An encoder with its own bearings is driven by a motor shaft that may lie a few hundredths of a millimetre off its axis. This part joins the two.

- Motor side: flat tongue, 6 wide, 22 across, 5 high
- Encoder side: flat tongue, 6 wide, 20 across, 8 high, tip chamfered; set at 90° to the other
- 4.5 between the tongues' ends
- Bore around it: 43 across
- No backlash in either direction; encoder inertia 2.1 kg mm², which should not ring below 1 kHz
- 2000 rpm, about 100 °C, greased
- The encoder is pushed on from behind, so the joint has to close by itself
- 12,000 a year

Two crossed tongues suggest an Oldham block: one slot on each side of a web, each free to slide along its tongue. PPS with 40% glass is stiff at 100 °C, and in a bearing grade with PTFE it slides well when greased; without the PTFE, its glass would scrape the tongues.

The web is 3 thick, which leaves 0.75 of float at each tongue. Jaws are 5 and 8 high to match the tongues, and their mouths are bevelled so the encoder finds its way in from up to 9° off. Further off, its tongue lands on the jaws, so the shaft is first turned until tongue and slot line up.

A plain slot is either loose or too tight to push on. Here the flanks stand 0.1 clear on each side, and four small ribs nip the tongue by 0.05. Moulding can't hold that, so both slots are milled afterwards. I estimate at least 300 N m/rad, still to be tested: the encoder then rings at √(300/2.1e-6)/2π = 1.9 kHz.

CAD program (CadQuery, mm):

```python
"""Coupling slider. An Oldham block: two pairs of solid jaws cross on a web, and their ribs hold each greased tongue without backlash.

It gives about 600 N m/rad, and 300 once its nip has worn away; the encoder's 2.1 kg mm2 ring on that at 1.9 kHz or more."""

import cadquery as cq

TONGUE_W = 6
TONGUE_H = 5
SLIDER_W, SLIDER_WEB, SLIDER_JAW_T, SLIDER_LEAD_IN, SLIDER_STOCK = 20, 3, 4, 0.8, 0.2
SLIDER_ROOM = 0.2
CRUSH_PITCH, CRUSH_R, CRUSH_BLEND = 16, 1, 3    # two crush ribs on each flank
CRUSH_NIP = 0.05                            # across two ribs; the milled widths scatter by 0.04, so some of it is always left
SPINDLE_TONGUE_H = 8
SLIDER_SIDES = ((-1, 0, TONGUE_H), (1, 90, SPINDLE_TONGUE_H))   # way, direction of the slot, height of its jaws


def side_plane(way):
    """The face of the web on one side, looking outwards."""
    return cq.Plane(origin=(0, 0, way * SLIDER_WEB / 2), xDir=(1, 0, 0), normal=(0, 0, way))


def coupling_slider_moulding():
    gap = TONGUE_W - 2 * SLIDER_STOCK
    web = cq.Sketch().rect(SLIDER_W, SLIDER_W).vertices().fillet(2)
    moulding = (
        cq.Workplane("XY")
        .placeSketch(web)
        .extrude(SLIDER_WEB / 2, taper=1)
        .mirror("XY", union=True)
    )
    jaw_pair = (
        cq.Sketch()
        .rarray(1, gap + SLIDER_JAW_T, 1, 2)
        .rect(SLIDER_W - 0.4, SLIDER_JAW_T)
        .reset()
        .vertices()
        .fillet(0.8)
    )
    for way, angle, high in SLIDER_SIDES:
        lead_in = (
            cq.Workplane("YZ", origin=(0, 0, way * (SLIDER_WEB / 2 + high)))
            .polygon(4, 2 * (TONGUE_W / 2 + SLIDER_LEAD_IN))
            .extrude(SLIDER_W, both=True)
        )
        jaws = (
            cq.Workplane(side_plane(way))
            .placeSketch(jaw_pair)
            .extrude(high, taper=0.6)
            .cut(lead_in)
        )
        moulding = moulding.union(jaws.rotate((0, 0, 0), (0, 0, 1), angle))
    return moulding


def slider_slot():
    """A slot along x. Its flanks stand clear of the tongue, and its four ribs nip it."""
    return (
        cq.Sketch()
        .rect(SLIDER_W + 8, TONGUE_W + SLIDER_ROOM)
        .rarray(CRUSH_PITCH, TONGUE_W - CRUSH_NIP + 2 * CRUSH_R, 2, 2)
        .circle(CRUSH_R, mode="s")
        .reset()
        .vertices(cq.selectors.BoxSelector((-SLIDER_W / 2, -TONGUE_W, -1), (SLIDER_W / 2, TONGUE_W, 1)))
        .fillet(CRUSH_BLEND)
    )


slider = coupling_slider_moulding()
for way, angle, high in SLIDER_SIDES:
    slot = cq.Workplane(side_plane(way)).placeSketch(slider_slot()).extrude(high)
    slider = slider.cut(slot.rotate((0, 0, 0), (0, 0, 1), angle))

result = slider
```
